This is the housing round a 750 W servo motor's stator. Datum: shaft axis and mounting face; z rearward, y up, x right seen from the rear.

- Stator: 76.09 mm across, z = 26 to 91. Hold it against 7.1 N m, also when hot.
- Front bracket: face at z = 15, spigot 74.96 x 3, with a 0.8 mm O-ring round its root.
- Rear bracket: face at z = 106, spigot 75.96 x 2, sealed with liquid gasket.
- Four M4 screws join the brackets at x = ±20.4, y = ±36.3.
- M6 heads, 10 mm across, pass outside on a 90 mm circle at 45° to the axes.
- A circuit board's tab, 11.4 wide at x = 3, z = 98 to 99.6, enters from the rear and rises out of the top.
- A hood on top needs an M2 thread at x = 13, z = 99; the earth lug needs M2.5 at x = -6, z = 102.7.

Stay within 80 mm square. IP55. 20,000 a year.

The section is the same from end to end, so I extrude it in 6063-T6 and machine the rest. A barrel of 39.6 mm radius leaves 5.4 mm beside each M6 axis, enough for its head. Four pads 48 mm wide reach the 80 mm square and hold the 4.3 mm screw holes.

The bore is 76 mm, which gives 0.09 mm of shrink. At room temperature the hoop stress averages 0.09 / 76 × 70,000 = 83 MPa. Retaining compound holds the stator when heat eases the fit. Ahead of z = 26 the bore narrows to 75 mm, a shoulder that stops the stack and a seat for the front spigot. A 1.1 mm chamfer takes the O-ring.

The tab's notch is 12.2 mm wide and open to the rear, so the stator slides straight in. A recess 0.15 mm deep in the rear face holds the liquid gasket and runs up beside the notch, while the metal round the screws still touches. The earth's spot face stays unpainted.

The model, in FreeCAD:

```python
"""Large stator frame."""

import math
import FreeCAD as App
import Part
from FreeCAD import Vector


class Large:
    """750 W, 2.39 N m at 3,000 rpm, 4.4 A."""
    side = 80
    barrel, pad = 39.6, 24  # radius of the round body, half width of its four flats
    front_end, frame_end = 15, 106
    seam_at, seam_wide, seam_deep = 22.5, 0.5, 0.25
    hood_at = 91
    hood_screws = ((8, 19), (-13, 8))
    tie_hole = 4.3
    ties = [(x * 20.4, y * 36.3) for x in (1, -1) for y in (1, -1)]
    neck, sealed = 75, 79.4  # the frame's bore ahead of the stack, and the recess in its rear face
    rebate = 28  # width over which that recess runs up to the hood's gasket
    stator, stack_at, sheets = 76, 26, 130
    insulator = 7
    tab_at, notch, notch_play = 3, 12.2, 4
    earth_screw, earth_at = 2.5, (6, 11.7)
    earth_spot, earth_sunk = 6, 0.15  # the lug's bare seat


LAMINATION = 0.5
GLAND = 1.1
SEALANT, BORE_LEAD_IN, REBATE_HIGH = 0.15, 0.3, 5.5  # the film in the frame's rear face
NOTCH_CORNER = 1.5
m = Large
m.stack = m.sheets * LAMINATION
m.stack_end = m.stack_at + m.stack
m.board_at = m.stack_end + m.insulator
UP = Vector(0, 0, 1)
INWARD = Vector(0, -1, 0)  # from the top flat towards the axis


def turned(*points):
    """A closed outline of (radius, z), revolved."""
    corners = [Vector(r, 0, z) for r, z in points]
    return Part.Face(Part.makePolygon(corners + corners[:1])).revolve(Vector(0, 0, 0), UP, 360)


def on_top(m, x, y):
    """A place on the top flat: here x runs to the left seen from the rear, against the part's own x, and y rearward from the mounting face."""
    return Vector(-x, m.side / 2, y)


def line(start, end):
    return Part.LineSegment(start, end).toShape()


def arc(start, end, centre):
    """The shorter way round from start to end."""
    middle = (start + end - centre * 2).normalize() * (start - centre).Length
    return Part.Arc(start, centre + middle, end).toShape()


def body_section(m, z=0, inset=0):
    """The outline that brackets, frame and cover share: relieved wherever a mounting screw must pass."""
    half, pad, barrel = m.side / 2 - inset, m.pad - inset, m.barrel - inset
    hollow, corner = 5 + inset, 2
    # centre of the hollow fillet between a flat's side and the barrel
    near = pad + hollow
    far = math.sqrt((barrel + hollow) ** 2 - near ** 2)
    k = barrel / (barrel + hollow)

    a, b = Vector(half, pad - corner, z), Vector(half - corner, pad, z)
    c, d = Vector(far, pad, z), Vector(far * k, near * k, z)
    e, f = Vector(near * k, far * k, z), Vector(pad, far, z)
    g, h = Vector(pad, half - corner, z), Vector(pad - corner, half, z)
    quarter = [
        arc(a, b, Vector(half - corner, pad - corner, z)),
        line(b, c),
        arc(c, d, Vector(far, near, z)),
        arc(d, e, Vector(0, 0, z)),
        arc(e, f, Vector(near, far, z)),
        line(f, g),
        arc(g, h, Vector(pad - corner, half - corner, z)),
        line(h, Vector(corner - pad, half, z)),
    ]
    edges = [edge.rotated(Vector(0, 0, 0), UP, angle) for angle in (0, 90, 180, 270) for edge in quarter]
    return Part.Face(Part.Wire(edges))


def earth_seat(m):
    """The floor of the spot face under the earth lug; like all cut seats it is masked for painting"""
    return on_top(m, m.earth_at[0], m.hood_at + m.earth_at[1]) + INWARD * m.earth_sunk


def frame_bore(m):
    """(radius, z) from the rear: the sealant's recess, the stack's seat, and the shoulder that it stops on"""
    bore, floor, c = m.stator / 2, m.frame_end - SEALANT, BORE_LEAD_IN
    return [(m.sealed / 2, m.frame_end + c), (m.sealed / 2, floor), (bore + c, floor), (bore, floor - c), (bore, m.stack_at), (m.neck / 2, m.stack_at)]


def tab_notch(m, deep):
    high = 2 * (m.frame_end - m.board_at + m.notch_play)
    corner = on_top(m, -m.tab_at, m.frame_end) - Vector(m.notch / 2, deep, high / 2)
    box = Part.makeBox(m.notch, deep, high, corner)
    return box.makeFillet(NOTCH_CORNER, [e for e in box.Edges if e.BoundBox.YLength > deep / 2])


def hood_rebate(m, deep):
    """Carries the sealant up both sides of the notch, and on under the hood's gasket"""
    centre = on_top(m, 0, m.frame_end - SEALANT + NOTCH_CORNER)
    half, r = m.rebate / 2, NOTCH_CORNER
    a, b = centre + Vector(-half, 0, -r), centre + Vector(half, 0, -r)
    c, d = centre + Vector(half, 0, r), centre + Vector(-half, 0, r)
    slot = Part.Wire([
        line(a, b),
        Part.Arc(b, centre + Vector(half + r, 0, 0), c).toShape(),
        line(c, d),
        Part.Arc(d, centre + Vector(-half - r, 0, 0), a).toShape(),
    ])
    return Part.Face(slot).extrude(INWARD * deep)


neck, start, end = m.neck / 2, m.front_end, m.frame_end
frame = body_section(m, start).extrude(UP * (end - start))
frame = frame.cut(Part.makeBox(2 * m.side, 2 * m.side, m.seam_wide, Vector(-m.side, -m.side, m.seam_at)))
frame = frame.fuse(body_section(m, m.seam_at, m.seam_deep).extrude(UP * m.seam_wide)).removeSplitter()
frame = frame.cut(turned((0, end + 1), *frame_bore(m), (neck, start + GLAND), (neck + GLAND, start), (0, start)))
for x, y in m.ties:
    frame = frame.cut(Part.makeCylinder(m.tie_hole / 2, end - start + 2, Vector(x, y, start - 1)))
frame = frame.cut(tab_notch(m, 6))
frame = frame.cut(hood_rebate(m, REBATE_HIGH))
hood_screw = on_top(m, m.hood_screws[1][0], m.hood_at + m.hood_screws[1][1])
frame = frame.cut(Part.makeCylinder(2 / 2, 7, hood_screw, INWARD))
frame = frame.cut(Part.makeCylinder(m.earth_spot / 2, 1, earth_seat(m), Vector(0, 1, 0)))
frame = frame.cut(Part.makeCylinder(m.earth_screw / 2, 7, earth_seat(m), INWARD))

result = frame.removeSplitter()
Part.show(result)
```
